Cleaners open one end of a scrubbing deck every day to take out its two roller brushes, and this part closes that end and carries the rollers' bearings. From the front roller's axis, with y rearward and z up, the rear roller is at y 105; each bearing housing has a 34 mm pilot and three M5 screws on a 49 mm circle, the first straight above the axis. The hood's end spans y -55.5 to 197 and z -35 to 62. On a bar above it are 5 mm dowels at y -39 and 153 and M6 threads for hand knobs at y -12 and 135, all at z 72. A litter tray between y 161 and 194, up to z 22, must lift 3 mm and slide out past it. Each roller loads its bearing with 62 N, in spray and detergent; 300 are needed a year.

A flat plate is enough: it locates two housings and hangs on a bar. Laser cutting puts every hole in one set-up, so the distance between the rollers doesn't depend on bending or welding. I take 3.04 mm stainless 304, powder coated, since the place is always wet. The two housing holes and the two dowel holes are masked for the coat: at about 0.08 mm a face it would take 0.16 mm off each, and leave the 34 mm pilots only 0.04 mm of play.

The dowels carry the door and fix its position. Their holes are 5.3 mm, so it goes on easily and shifts by no more than 0.15 mm. The two knobs only press it against the bar, through 6.6 mm holes. Each housing sits in a 34.2 mm hole with three 5.5 mm holes round it.

The plate covers the hood's end and reaches 20 mm higher, over the bar. Its lower rear corner is cut away from y 158 and up to z 27. That leaves 3 mm ahead of the tray and 5 mm above it, enough for the 3 mm lift, so the tray comes out with the door shut.

The model, in build123d:

```python
"""Door. With it off, the rollers slide out; the tray passes under its rear corner.

Drawn flat, with x rearward and y up; the front roller's axis lies at x -83, y 70.
"""

import math
from build123d import *

T23 = 2.28
T30 = 3.04
CLEAR = {3: 3.4, 4: 4.5, 5: 5.5, 6: 6.6, 8: 9}  # clearance holes for screws
RAISED = 20
ROLLER_Y = (-83, 22)
ROLLER_D = 100
ROLLER_Z = RAISED + ROLLER_D / 2
HOOD_Y = (-138.5, 114)
HOOD_Z = (35, 132)
HOUSING_PILOT = 34
HOUSING_PCD = 49
DOOR_BAR = 20
DOOR_KNOBS, DOOR_DOWELS = ([(y, HOOD_Z[1] + DOOR_BAR / 2) for y in ys] for ys in ((-95, 52), (-122, 70)))
TRAY_Y = (78, 111)
TRAY_Z = (HOOD_Z[0] + T23, 92)


def sin(degrees):
    return math.sin(math.radians(degrees))


def cos(degrees):
    return math.cos(math.radians(degrees))


def steps(a, b, count):
    return [a + (b - a) * k / count for k in range(count + 1)]


def outline(*corners):
    """A face from corners (u, v) or (u, v, radius)."""
    face = Face(Wire.make_polygon([c[:2] for c in corners]))
    for c in corners:
        if len(c) > 2 and c[2]:
            face = face.fillet_2d(c[2], [min(face.vertices(), key=lambda v: math.dist((v.X, v.Y), c[:2]))])
    return face if face.normal_at().Z > 0 else -face


def rounds(spots, d):
    return [Pos(*p) * Face(Wire.make_circle(d / 2)) for p in spots]


def ring(u, v, pcd, count, start=45):
    return [(u + pcd / 2 * cos(a), v + pcd / 2 * sin(a)) for a in steps(start, start + 360, count)[:-1]]


HOUSING_SCREWS = [p for y in ROLLER_Y for p in ring(y, ROLLER_Z, HOUSING_PCD, 3, 90)]


def housing_holes():
    return rounds([(y, ROLLER_Z) for y in ROLLER_Y], HOUSING_PILOT + 0.2) + rounds(HOUSING_SCREWS, CLEAR[5])


(front, rear), (low, high), step, over = HOOD_Y, HOOD_Z, TRAY_Y[0] - 3, TRAY_Z[1] + 5
with BuildPart() as door:
    with BuildSketch():
        add(outline((front, low, 8), (step, low, 4), (step, over, 3), (rear, over, 4), (rear, high + DOOR_BAR, 16), (front, high + DOOR_BAR, 8)))
        add(housing_holes() + rounds(DOOR_KNOBS, CLEAR[6]) + rounds(DOOR_DOWELS, 5.3), mode=Mode.SUBTRACT)
    extrude(amount=T30)

result = door.part
```
